180 a year of these: the bracket that carries a crank's shaft and its gearing on a platform's base.

Measure from the shaft axis and the crank's middle plane, positive toward the motor. The base's seat is 84.5 mm below the axis. It ends at +72 mm, and runs from 71 mm inboard to 115 mm outboard of the axis.

The shaft has an 80 mm bearing from -3 to +10 and a 52 mm one from +47 to +54. Between them, from +21 to +39, four 16-tooth planets (module 1.5, 25 degrees) on a 51 mm circle roll in a fixed ring of 50 teeth. The reducer seats at +60, with a 56 mm pilot and four M8 screws on 74 mm.

The crank's hub ends at -4. Its arm sweeps past outside a 45 mm radius, up to +23. An M8 x 1 sensor looks at the crank from 22 mm outboard and 69 mm below the axis.

Peak torque is 300 N m. Bearings, ring and reducer must stay in line.

Alignment decides this part. Both bearing seats, the ring's teeth and the reducer's pilot are in one piece. Seats and ring are bored in one clamping, and the seats and the pilot are ground last. A separate ring would need its own fit, and there is only a 45 mm radius for it.

It is milled from 42CrMo4, because the teeth must be hardened; induction hardens them alone. An 88 mm collar reaches under the crank's arm with 1 mm of clearance, and leaves 4 mm of wall round the large bearing. The ring's roots are 78.75 mm across, so a gear shaper's cutter reaches them through the 79.98 mm bearing seat. It runs out in an 83 mm recess.

The upright is 15 mm thick, with a 94 mm boss for the reducer. Two 16 mm high pads take three M8 screws and two dowels. The screws lie 159 mm apart along the base, so 300 N m puts 1.9 kN on them. The sensor screws into the upright.

The part in FreeCAD (millimetres):

```python
"""Drive bracket. Bracket and gear housing in one: a collar toward the crank holds the crank bearing and the ring's teeth, and the round boss takes the reducer.
Origin on the shaft axis in the upright's inner face, 35 mm from the crank's middle plane: x inboard, y up, z toward the motor."""

import FreeCAD as App
import Part
from FreeCAD import Vector
from math import acos, atan2, cos, hypot, pi, radians, sin, tan

CLEAR = {3: 3.4, 4: 4.5, 5: 5.5, 6: 6.6, 8: 9}
LEAD_IN = 0.5
AXIS_X, AXIS_Z = 357, 147
PARKED = 35
HUB_R = 44
HUB_FACE = -4
MODULE, PRESSURE_ANGLE, SUN_TEETH, PLANET_TEETH, THINNING = 1.5, 25, 18, 16, 0.05  # each tooth is this much thinner, for backlash
RING_TEETH = SUN_TEETH + 2 * PLANET_TEETH
RING_PILOT = MODULE * (RING_TEETH - 2) - 0.2
RING_TURN = PARKED + 180 / RING_TEETH
MAIN_BEARING, NOSE_BEARING = (80, 55, 13), (52, 40, 7)  # 6911 and 6808: outside, bore, width
MAIN_BEARING_Z = HUB_FACE + 1
NOSE_BEARING_Z = 47
MAIN_SEAT_D, NOSE_SEAT_D = (bearing[0] - 0.02 for bearing in (MAIN_BEARING, NOSE_BEARING))  # N7
RING_START, NOSE_END = MAIN_BEARING_Z + MAIN_BEARING[2], NOSE_BEARING_Z + NOSE_BEARING[2]
CHIP_ROOM_D = 83
CHIP_ROOM_L = 6
BEARING_LIP_D = 49
RING_END = NOSE_BEARING_Z - CHIP_ROOM_L
DECK_TOP = 63
ARM_HALF = 72
SEAT_DEPTH = 0.5
SEAT_Z = DECK_TOP - SEAT_DEPTH
LIMIT_X, LIMIT_Z = 379, 78  # the sensor's place, from the same origin as AXIS_X and AXIS_Z
BRACKET_Y, BRACKET_T, BRACKET_R, BRACKET_BOSS, BOSS_R = 35, 15, 48, 10, 47
BRACKET_FOOT, BRACKET_TOE, BRACKET_TOE_H = SEAT_Z - AXIS_Z, 110, 20
BRACKET_W, PAD_H, PAD_R, TOE_R = ARM_HALF - BRACKET_Y, 16, 6.5, 10
PADS, PAD_HOLE_Z = ((-70, -26), (70, BRACKET_TOE)), 26.5
PAD_SCREWS = ((-61, 9), (-61, PAD_HOLE_Z), (98, PAD_HOLE_Z))
PAD_DOWELS = (-37, 82)
DOWEL_D = 6
DOWEL_HOLE = DOWEL_D + 0.2
REDUCER_Z = BRACKET_Y + BRACKET_T + BRACKET_BOSS
REDUCER_PCD = 74
REDUCER_PILOT = 56
REDUCER_PILOT_L = 3
PILOT_FLOOR = REDUCER_Z - REDUCER_PILOT_L - 1


def on_circle(d, start=45, count=4):
    return [(d / 2 * cos(radians(start + k * 360 / count)), d / 2 * sin(radians(start + k * 360 / count))) for k in range(count)]


def touch(point, centre, r, way):
    """Where a line from the point touches the circle; way picks the side."""
    dx, dy = point[0] - centre[0], point[1] - centre[1]
    a = atan2(dy, dx) + way * acos(r / hypot(dx, dy))
    return centre[0] + r * cos(a), centre[1] + r * sin(a)


def section(points):
    """Half section (radius, z) of a round piece."""
    corners = [Vector(r, 0, z) for r, z in points]
    return Part.Face(Part.makePolygon(corners + corners[:1]))


def polar(r, angle):
    return r * cos(angle), r * sin(angle)


def arc(start, middle, end):
    return Part.Arc(start, middle, end).toShape()


def spline(points):
    curve = Part.BSplineCurve()
    curve.interpolate(points)
    return curve.toShape()


def flank(teeth, module, pressure_angle, thickness, inner, outer):
    """(radius, angle from the tooth's middle) along an involute flank; inside the base circle it is radial."""
    pitch_r, involute = module * teeth / 2, lambda a: tan(a) - a
    base, half = pitch_r * cos(radians(pressure_angle)), thickness / (2 * pitch_r) + involute(radians(pressure_angle))
    start = max(base, inner)
    curve = [(r, half - involute(acos(base / r))) for r in (start + (outer - start) * (k / 4) ** 1.5 for k in range(5))]
    return [(inner, half)] * (inner < base) + curve


def toothed_outline(teeth, side, root, tip):
    """A tooth stands on +x; arcs through the root and tip radii join the flanks."""
    step = 2 * pi / teeth
    edges = []
    for middle in (k * step for k in range(teeth)):
        rising, falling = ([Vector(*polar(r, middle + way * a), 0) for r, a in side] for way in (-1, 1))
        if len(side) > 5:
            edges.append(Part.makeLine(rising[0], rising[1]))
        edges.append(spline(rising[-5:]))
        edges.append(arc(rising[-1], Vector(*polar(tip, middle), 0), falling[-1]))
        edges.append(spline(falling[-5:]))
        if len(side) > 5:
            edges.append(Part.makeLine(falling[1], falling[0]))
        edges.append(arc(falling[0], Vector(*polar(root, middle + step / 2), 0), Vector(*polar(side[0][0], middle + step - side[0][1]), 0)))
    return Part.Face(Part.Wire(edges))


def gear_outline(teeth, inside=False):
    """inside: the outline of a ring's gaps. The roots are round."""
    pitch_r = MODULE * teeth / 2
    side = flank(teeth, MODULE, PRESSURE_ANGLE, pi * MODULE / 2 + (THINNING if inside else -THINNING), pitch_r - MODULE, pitch_r + MODULE)
    root, tip = (pitch_r - MODULE, pitch_r + 1.25 * MODULE) if inside else (pitch_r - 1.25 * MODULE, pitch_r + MODULE)
    return toothed_outline(teeth, side, root, tip)


def ring_outline():
    return gear_outline(RING_TEETH, inside=True).rotated(Vector(0, 0, 0), Vector(0, 0, 1), RING_TURN)


def bracket_outline(hand):
    """hand: -1 for this bracket, with its long foot toward -x; 1 for its mirror image."""
    toe, heel, pad = (BRACKET_TOE, BRACKET_FOOT + BRACKET_TOE_H), PADS[0][0], BRACKET_FOOT + PAD_H
    slope = touch(toe, (0, 0), BRACKET_R, 1)
    bend = PAD_R * (1 - cos(radians(45)))
    side, side_end, corner, pad_start = (Vector(hand * x, y, 0) for x, y in (
        (-BRACKET_R, 0), (-BRACKET_R, pad + PAD_R), (-BRACKET_R - bend, pad + bend), (-BRACKET_R - PAD_R, pad)))
    foot = [Vector(hand * x, y, 0) for x, y in ((heel, pad), (heel, BRACKET_FOOT), (BRACKET_TOE, BRACKET_FOOT), toe, slope)]
    return Part.Face(Part.Wire([
        Part.makeLine(side, side_end),
        arc(side_end, corner, pad_start),
        Part.makePolygon([pad_start] + foot),
        arc(foot[-1], Vector(0, BRACKET_R, 0), side),
    ]))


def bracket_blank(hand):
    plate = bracket_outline(hand).extrude(Vector(0, 0, BRACKET_T))
    heel_pad, toe_pad = (Part.makeBox(b - a, PAD_H, BRACKET_W, Vector(min(hand * a, hand * b), BRACKET_FOOT, 0)) for a, b in PADS)
    toe_pad = toe_pad.makeFillet(TOE_R, [e for e in toe_pad.Edges if e.BoundBox.ZMin > BRACKET_W - 0.1 and e.BoundBox.XLength < 0.1])
    blank = plate.multiFuse([heel_pad, toe_pad]).removeSplitter()
    return blank.cut([Part.makeCylinder(CLEAR[8] / 2, PAD_H, Vector(hand * x, BRACKET_FOOT, z), Vector(0, 1, 0)) for x, z in PAD_SCREWS])


GEAR_HOUSING = [(MAIN_SEAT_D + 2 * LEAD_IN, MAIN_BEARING_Z), (MAIN_SEAT_D, MAIN_BEARING_Z + LEAD_IN), (MAIN_SEAT_D, RING_START), (RING_PILOT, RING_START), (RING_PILOT, RING_END), (CHIP_ROOM_D, RING_END), (CHIP_ROOM_D, NOSE_BEARING_Z),
                (NOSE_SEAT_D + 2 * LEAD_IN, NOSE_BEARING_Z), (NOSE_SEAT_D, NOSE_BEARING_Z + LEAD_IN), (NOSE_SEAT_D, NOSE_END), (BEARING_LIP_D, NOSE_END), (BEARING_LIP_D, PILOT_FLOOR),
                (REDUCER_PILOT, PILOT_FLOOR), (REDUCER_PILOT, REDUCER_Z - LEAD_IN), (REDUCER_PILOT + 2 * LEAD_IN, REDUCER_Z)]  # diameter, z from the crank's middle plane

hub = Part.makeCylinder(HUB_R, BRACKET_Y - MAIN_BEARING_Z, Vector(0, 0, MAIN_BEARING_Z - BRACKET_Y))
boss = Part.makeCylinder(BOSS_R, BRACKET_BOSS, Vector(0, 0, BRACKET_T))
boss = boss.makeChamfer(1, [e for e in boss.Edges if e.CenterOfMass.z > REDUCER_Z - BRACKET_Y - 0.1])
bracket = bracket_blank(-1).multiFuse([hub, boss]).removeSplitter()

# Bearing seats, ring and threads
housing = section([(d / 2, z - BRACKET_Y) for d, z in [(0, MAIN_BEARING_Z), *GEAR_HOUSING, (0, REDUCER_Z)]])
bracket = bracket.cut(housing.revolve(Vector(0, 0, 0), Vector(0, 0, 1), 360))
ring = ring_outline().translated(Vector(0, 0, RING_START - BRACKET_Y))
bracket = bracket.cut(ring.extrude(Vector(0, 0, RING_END - RING_START)))

holes = [Part.makeCylinder(8 / 2, REDUCER_Z - NOSE_BEARING_Z, Vector(x, y, NOSE_BEARING_Z - BRACKET_Y)) for x, y in on_circle(REDUCER_PCD)]  # M8
holes.append(Part.makeCylinder(8 / 2, BRACKET_T, Vector(AXIS_X - LIMIT_X, LIMIT_Z - AXIS_Z, 0)))  # M8 x 1
for x in PAD_DOWELS:
    place, up = Vector(-x, BRACKET_FOOT, PAD_HOLE_Z), Vector(0, 1, 0)
    dowel = Part.makeCylinder(DOWEL_HOLE / 2, PAD_H, place, up)
    holes.append(dowel.fuse(Part.makeCone(DOWEL_HOLE / 2 + LEAD_IN, DOWEL_HOLE / 2, LEAD_IN, place, up)))

result = bracket.cut(holes)
Part.show(result)
```
